A small gripper linkage has seven pivots, and all should use the same pin: 21,000 a year.

Along each pivot, from one end:
- a 2 mm aluminium plate with a reamed 4.5 mm hole; the pin must stay fast in it without glue;
- the moving member, 6.00 mm bore and 6.00 to 6.05 mm long, aluminium or brass, which must turn freely and not slip off;
- at four pivots, a second 2 mm plate with the same hole, fitted by hand afterwards; at the other three, only a nut.

An M3 screw and lock nut go through the middle and are tightened hard, without pinching the moving member. With the jaws shut the pin carries up to 82 N sideways. Play shows several times over at the fingertips, so keep it small. Dry rooms, no lubrication service.

A hard-tightened screw needs a solid path past the moving member, so the pin is a stepped sleeve. It is turned from stainless 303, which cuts freely and does not rust without oil.

The journal is 5.97 mm in diameter for 0.03 mm of play. It is 6.1 mm long, which leaves the member 0.05 to 0.1 mm of end float however tight the screw is. At 82 N the pressure is only about 2.3 MPa.

One spigot, 4.525 mm, presses into its plate. The other, 4.45 mm, slips into the second plate by hand. Both are 1.8 mm long, shorter than the plates, so the screw head, and at the four double pivots also the nut, clamps the plate itself.

A 7.5 mm collar beside the journal keeps the member from slipping off, even before the nut is on. Pressed spigot, journal and collar are cut in one chucking, so they run true. The bore is 3.1 mm.

The model, in CadQuery:

```python
"""Pivot bush. Slip-fit spigot, collar, journal and press-fit spigot"""

import cadquery as cq

SLIP = 0.05
FINGER_T = 6
PIVOT_D, EYE_HOLE, RUNNING, PRESS, END_FLOAT, LEAD_IN = 6, 4.5, 0.03, 0.025, 0.1, 0.25
BUSH_D, BUSH_L, BUSH_BORE, BUSH_SPIGOT = PIVOT_D - RUNNING, FINGER_T + END_FLOAT, 3.1, 1.8
COLLAR_D, COLLAR_T = 7.5, 0.6
bore = BUSH_BORE
steps = [(EYE_HOLE - SLIP, BUSH_SPIGOT, LEAD_IN, 0), (COLLAR_D, COLLAR_T, 0, 0), (BUSH_D, BUSH_L, 0, LEAD_IN),
         (EYE_HOLE + PRESS, BUSH_SPIGOT, 0, LEAD_IN)]

outline, z = [], 0
for d, length, below, above in steps:
    outline += [(d / 2 - below, z), (d / 2, z + below), (d / 2, z + length - above), (d / 2 - above, z + length)]
    z += length

result = (
    cq.Workplane("XZ")
    .polyline([(bore / 2, 0), *dict.fromkeys(outline), (bore / 2, z)])
    .close()
    .revolve(360, (0, 0, 0), (0, 1, 0))
)
```
